Screwed into a cryopump's relief port, this part seats and guides the relief poppet and connects a KF40 exhaust line (55 mm outside, 41.2 mm recess). Measured outward from the face of the port, which is 304 with an M24 × 1.5 thread, a 16 mm bore and an O-ring 26 × 2 in a 1.5 mm deep recess, the poppet's 28 mm disc lands at 14 mm, and its 6 N spring, 8.5 mm outside, pushes on this part at 3 mm. The poppet has a 5 mm stem, a 10 mm spring retainer, 3 mm of lift and an O-ring that seals on about 22 mm; the valve must open near 16 kPa, stay tight with the vessel under vacuum and unscrew for cleaning, and 500 are needed a year.

Port thread, poppet seat, stem guide and exhaust flange share one axis, so I turn them as one piece. It is 6061 aluminium, because a stainless thread could gall in the 304 port when it is unscrewed for cleaning.

The seat is a 45 degree cone, from 20.5 to 25 mm, which centres the poppet's O-ring. Under vacuum the atmosphere adds 380 mm² × 0.101 MPa = 38 N to the spring's 6 N. The disc then lands on the flat rim outside the cone, which stops the O-ring from being crushed.

Below the seat, a 6 mm thick web guides the stem in a 5.2 mm bore and takes the spring on its underside. Six 3 mm holes through the web pass the gas, 42 mm² in all. The 16 mm bore in the threaded neck clears the retainer by 3 mm all round. Above the seat, a 36 mm chamber leaves 4 mm around the disc for gas to reach the exhaust.

CAD program (OpenSCAD, mm):

```openscad
// Relief cap.

$fn = 96;

EDGE_BREAK = 0.4;  // chamfer on the turned edges that a hand meets
KF_DEEP = 2.5;
KF_RIM = 3;
KF_BACK = tan(15);
KF40 = [55, 41.2];  // outside and recess of the KF40 flange for the exhaust line
PORT_BORE = 16;
PLUG_THREAD = 24;
PLUG_L = 10;
PLUG_ROOT = PLUG_THREAD - 2.2;
RELIEF_D = 44;
RELIEF_L = 26;
RELIEF_BORE = 36;
RELIEF_HEAD = 14;
RELIEF_FLOOR = 3;
RELIEF_WEB = 6;
RELIEF_VENT = 3;
RELIEF_VENT_R = 5.5;
RELIEF_THROAT = 20.5;
RELIEF_SEAT = 25;
eps = 0.01;

function toward(a, b, l) = a + l * (b - a) / norm(b - a);

// A body of revolution about z, from [diameter, z] corners; a third number is the corner's chamfer.
module turned(profile) {
    n = len(profile);
    points = [for (p = profile) [p[0] / 2, p[1]]];
    rotate_extrude()
        polygon([
            for (i = [0 : n - 1])
                each len(profile[i]) > 2
                    ? [toward(points[i], points[(i + n - 1) % n], profile[i][2]),
                       toward(points[i], points[(i + 1) % n], profile[i][2])]
                    : [points[i]]
        ]);
}

// The corners of a KF flange with its face on z = 0.
function kf_face(bore, tube, d, recess) = [
    [bore, KF_DEEP], [recess, KF_DEEP], [recess, 0], [d, 0], [d, KF_RIM],
    [tube, KF_RIM + KF_BACK * (d - tube) / 2]
];

// The corners of a plug's thread and relief, below its head at z = 0.
function plug_thread() = [
    [PLUG_ROOT, -PLUG_L], [PLUG_THREAD, 1.1 - PLUG_L], [PLUG_THREAD, -3], [PLUG_ROOT, -3], [PLUG_ROOT, 0]
];

web = RELIEF_FLOOR + RELIEF_WEB;
cone = (RELIEF_SEAT - RELIEF_THROAT) / 2;
face = kf_face(RELIEF_BORE, RELIEF_D, KF40[0], KF40[1]);
flange = [
    [face[5][0], RELIEF_L - face[5][1]],
    for (i = [4 : -1 : 0]) [face[i][0], RELIEF_L - face[i][1], EDGE_BREAK]
];

difference() {
    turned([
        [PORT_BORE, -PLUG_L],
        each plug_thread(),
        [RELIEF_D, 0, EDGE_BREAK],
        each flange,
        [RELIEF_BORE, RELIEF_HEAD],
        [RELIEF_SEAT, RELIEF_HEAD],
        [RELIEF_THROAT, RELIEF_HEAD - cone],
        [RELIEF_THROAT, web],
        [5.2, web],
        [5.2, RELIEF_FLOOR],
        [PORT_BORE, RELIEF_FLOOR]
    ]);
    for (a = [30 : 60 : 330])
        rotate([0, 0, a])
            translate([RELIEF_VENT_R, 0, RELIEF_FLOOR - eps])
                cylinder(d = RELIEF_VENT, h = RELIEF_WEB + 2 * eps);
}
```
